The chuck at the tip of a welding head must let a stud through from above, hold it upright, pass it 10 kA for 3 ms, and let go when the head lifts. The stud has a 6 mm shank and, leading, a 7.5 mm flange that ends 1 mm below the chuck. Each stud is pushed down with up to 121 N; the first is put in by hand from below. The piston's end face lies 45 mm above the chuck's lower end. From there a nut clamps the top 5 mm: it is 18.5 mm wide inside, with a 15.5 mm opening below. A centring sleeve reaches down from the same face, 12 mm across for 4 mm and then 10.4 mm to 30 mm deep. A garter spring with a 2.5 mm coil, for a 10.2 mm seat, pulls 9 N. Ten a year.

The chuck must conduct and spring, so it is hard-drawn phosphor bronze, turned from bar and hollowed from the back. An 18 mm collar sits in the nut, and a 12 mm bore fits the sleeve.

Three slits, 0.5 mm wide and 38.5 long, leave six slim jaws. Their round ends spare the roots. The grip is ground to 5.95 mm over 2.8 mm of length, just under the shank. Above it a ramp of 9 degrees a side opens to 9.1 mm, so the 7.5 mm flange wedges the jaws apart by 0.8 mm each. A flared mouth below leads in the first stud.

The jaws alone hardly press. The garter spring in its groove, 7 mm up, adds 2 × 9 × sin 30° = 9 N on each, or about 8 N at the grip. Stress at the slits' ends is estimated at 250 MPa, over 60% of the bronze's yield, which is about 400 MPa in hard-drawn bar 20 mm thick, and is to be tested.

CAD program (build123d, mm):

```python
"""Chuck. Six slim tapered jaws of 9 N/mm, ground to the stud's shank; the garter spring presses each onto it with 8 N, and shuts the slits when the chuck is empty.
A passing flange spreads them by 0.8, at 160 MPa (255 in the slits' ends), and takes 45 N of the plunger's 121. The mouth leads in the first stud, which is set by hand."""

import math
from build123d import *

UP = (0, 0, 1)
BACK = (0, 1, 0)
RIGHT = (1, 0, 0)
ABOVE = (Align.CENTER, Align.CENTER, Align.MIN)
BELOW = (Align.CENTER, Align.CENTER, Align.MAX)
LEAD_IN = 0.5
FUNNEL_ANGLE = 60
CHUCK_L = 40
CHUCK_COLLAR = 5
CHUCK_ROOM = 12
JAW_BORE, JAW_LEAD_IN, JAW_LAND, JAW_RAMP, JAW_ANGLE = 5.95, 1.2, 4, 10, 9
SLIT_ANGLES, SLIT_W, SLIT_L, SLIT_END = (0, 60, 120), 0.5, 38.5, 1.5
GARTER_COIL = 2.5
GARTER_SEAT = 10.2
GARTER_GROOVE = 2.65
GARTER_Z = 7
JAW_MOUTH = JAW_BORE + 2 * JAW_RAMP * math.tan(math.radians(JAW_ANGLE))
CHUCK_TIP = 13
CHUCK_D = 15


def on(x, y, z, way=UP, along=None):
    """A place whose z axis points the given way, and whose x axis runs along."""
    return Plane((x, y, z), x_dir=along or (BACK if way[0] else RIGHT), z_dir=way).location


def drilled(places, d, depth, point=False):
    with Locations(*places):
        Cylinder(d / 2, depth, align=BELOW, mode=Mode.SUBTRACT)
        if point:
            with Locations((0, 0, -depth)):
                Cone(0, d / 2, d / 2 / math.tan(math.radians(59)), align=BELOW, mode=Mode.SUBTRACT)


def funnel_mouth(d, length):
    return d + 2 * length * math.tan(math.radians(FUNNEL_ANGLE / 2))


def turned(*steps, z=0, edge=LEAD_IN, ends=None):
    """Revolves (diameter, length) steps upward from z. Ends and shoulders are chamfered; a step marked "groove" keeps square flanks."""
    low, high = ends or (edge, edge)
    points = [(0, z)]
    for k, (d, length, *_) in enumerate(steps):
        cuts = []
        for other, end in ((k - 1, low), (k + 1, high)):
            if not 0 <= other < len(steps):
                cuts.append(end)
            else:
                cuts.append(edge if len(steps[other]) == 2 and d - steps[other][0] > 3 * edge else 0)
        a, b = cuts
        points += [(d / 2 - a, z)] * bool(a) + [(d / 2, z + a), (d / 2, z + length - b)] + [(d / 2 - b, z + length)] * bool(b)
        z += length
    with BuildSketch(Plane.XZ) as half:
        Polygon(*points, (0, z), align=None)
    revolve(half.sketch, Axis.Z)


def slit_ways():
    return [(math.cos(math.radians(a)), math.sin(math.radians(a)), 0) for a in SLIT_ANGLES]


with BuildPart() as chuck:
    Cone(CHUCK_TIP / 2, CHUCK_D / 2, CHUCK_L, align=ABOVE)
    chamfer(chuck.edges().sort_by(Axis.Z)[0], 1)
    turned((18, CHUCK_COLLAR), z=CHUCK_L, edge=0.3)
    with BuildSketch(Plane.XZ):
        with Locations((GARTER_SEAT / 2, GARTER_Z)):
            Rectangle(GARTER_COIL, GARTER_GROOVE, align=(Align.MIN, Align.CENTER))
    revolve(axis=Axis.Z, mode=Mode.SUBTRACT)
    Hole(JAW_BORE / 2)
    drilled([on(0, 0, CHUCK_L + CHUCK_COLLAR)], CHUCK_ROOM, CHUCK_L + CHUCK_COLLAR - JAW_LAND - JAW_RAMP)
    Cone(funnel_mouth(JAW_BORE, JAW_LEAD_IN) / 2, JAW_BORE / 2, JAW_LEAD_IN, align=ABOVE, mode=Mode.SUBTRACT)
    with Locations((0, 0, JAW_LAND)):
        Cone(JAW_BORE / 2, JAW_MOUTH / 2, JAW_RAMP, align=ABOVE, mode=Mode.SUBTRACT)
    with Locations(*[Rot(Z=angle) for angle in SLIT_ANGLES]):
        Box(CHUCK_D + 2, SLIT_W, SLIT_L, align=ABOVE, mode=Mode.SUBTRACT)
    with Locations(*[on(0, 0, SLIT_L, way, UP) for way in slit_ways()]):
        Cylinder(SLIT_END / 2, CHUCK_D + 2, mode=Mode.SUBTRACT)  # the slits end round

result = chuck.part
```
